We need the upright wall that closes the rear of a fire robot's hull below its removable deck. Measure x from mid-hull and z from the ground, in mm.

It is welded between hull sides at x ±275 and stands on a ledge at z 315. The hull's deck frame, 10 mm thick, butts its inner face on both sides of the pipe, flush with the top edge, and is welded to it. A sponge gasket lies on its top edge, in a plane that falls 13° to the rear and meets the wall's outer face at z 411.2. A 114.3 water pipe passes through at x 0, z 402, and must lift out upwards with the deck.

A plate on the pipe seals against the wall's outer face. Four of its six M8 screws enter this wall, at x ±87, z 385 and 335. Hose drag pulls that plate rearward with 4.6 kN. Find room too for an M36 x 1.5 breather with a 54 mm head. The wall meets spray and soot; 200 a year.

The pipe has to leave upwards, so the wall gets an open U rather than a hole. The U is 130.3 mm wide, 8 mm clear of the pipe all round, and leaves 22 mm of steel below it. The M8 threads still have about 18 mm of plate beside the U for the seal to press on.

Laser-cut S235 suits a flat part that is welded on all four sides. I take 10 mm: it gives eight turns of M8 thread and over six of M36 x 1.5, so no nuts or bosses are needed inside. Each of the six screws carries only 4,600 / 6 = 767 N.

The breather goes to x 215, z 365, where its head stays 19 mm or more from the top edge and the ledge.

A laser cuts square, but the gasket needs a slope of 13°. The blank is therefore cut 0.5 mm high and its top edge is milled. Threads are tapped in a jig, and the wall is painted with the hull.

The part in build123d (millimetres):

```python
"""Rear wall, drawn flat as seen from behind the robot: x runs to the right from mid-hull, and y is the brief's z, from the ground.
The inner face lies at z 0 here, the outer face at z 10."""

import math
from build123d import *

HULL_HALF = 285
SIDE_T = 10
WALL_T = 10
INNER_HALF = HULL_HALF - SIDE_T
LEDGE_Z = 315
DECK_Z = 490
WALL_Y = -610
NOSE_Y = 700
PLATE_R = 16
REAR_KNEE, FRONT_KNEE, REAR_SLOPE, FRONT_SLOPE = -340, 330, 13, 10
DECK_T = 10
SPONGE_SET = 6
FRAME_DROP = DECK_T + SPONGE_SET
VENT_D = 36
BREATHER_AT = (215, 365)
PIPE_D = 114.3
PIPE_Z = 402
PIPE_PLATE_SCREWS = [(x, z) for z in (465, 385, 335) for x in (-87, 87)]
PIPE_WAY = PIPE_D + 16
CUT = Mode.SUBTRACT


def polar(r, angle, about=(0, 0)):
    return about[0] + r * math.cos(math.radians(angle)), about[1] + r * math.sin(math.radians(angle))


def at(points, z=0):
    return [Pos(x, y, z) for x, y in points]


def outline(points, plane=Plane.XY):
    """A polygon; a third number rounds that corner."""
    with BuildSketch(plane) as sketch:
        Polygon(*[p[:2] for p in points], align=None)
        for u, v, radius in (p for p in points if len(p) > 2):
            fillet(sketch.vertices().sort_by_distance((u, v, 0))[0], radius)
    return sketch.sketch


def boss(d, z0, z1, places=(Pos(),), mode=Mode.ADD):
    with Locations(*[place * Pos(0, 0, (z0 + z1) / 2) for place in places]):
        Cylinder(d / 2, abs(z1 - z0), mode=mode)


def drill(d, depth, places):
    boss(d, 0, -depth, places, CUT)


def deck_line(drop, radius=PLATE_R, tail=WALL_Y):
    """From nose to tail, so far under the deck's top."""
    def end(y, knee, slope):
        return y, DECK_Z - abs(y - knee) * math.tan(math.radians(slope)) - drop / math.cos(math.radians(slope))
    return [end(NOSE_Y, FRONT_KNEE, FRONT_SLOPE), (FRONT_KNEE - drop * math.tan(math.radians(FRONT_SLOPE / 2)), DECK_Z - drop, radius),
            (REAR_KNEE + drop * math.tan(math.radians(REAR_SLOPE / 2)), DECK_Z - drop, radius), end(tail, REAR_KNEE, REAR_SLOPE)]


FRAME_END = deck_line(FRAME_DROP, tail=WALL_Y + WALL_T)[-1]


def rear_wall_blank():
    top, notch = FRAME_END[1] + 0.5, PIPE_WAY / 2
    with BuildPart() as part:
        extrude(outline([(-INNER_HALF, LEDGE_Z), (INNER_HALF, LEDGE_Z), (INNER_HALF, top), (notch, top), (notch, PIPE_Z - notch, notch - 1),
                         (-notch, PIPE_Z - notch, notch - 1), (-notch, top), (-INNER_HALF, top)]), WALL_T)
        drill(8, WALL_T, at(PIPE_PLATE_SCREWS[2:], WALL_T))
        drill(VENT_D, WALL_T, at([BREATHER_AT], WALL_T))
    return part.part


blank = rear_wall_blank()
with BuildPart() as part:
    add(blank)
    split(bisect_by=Plane((0, FRAME_END[1], 0), z_dir=(0, *polar(1, REAR_SLOPE))), keep=Keep.BOTTOM)

result = part.part
```
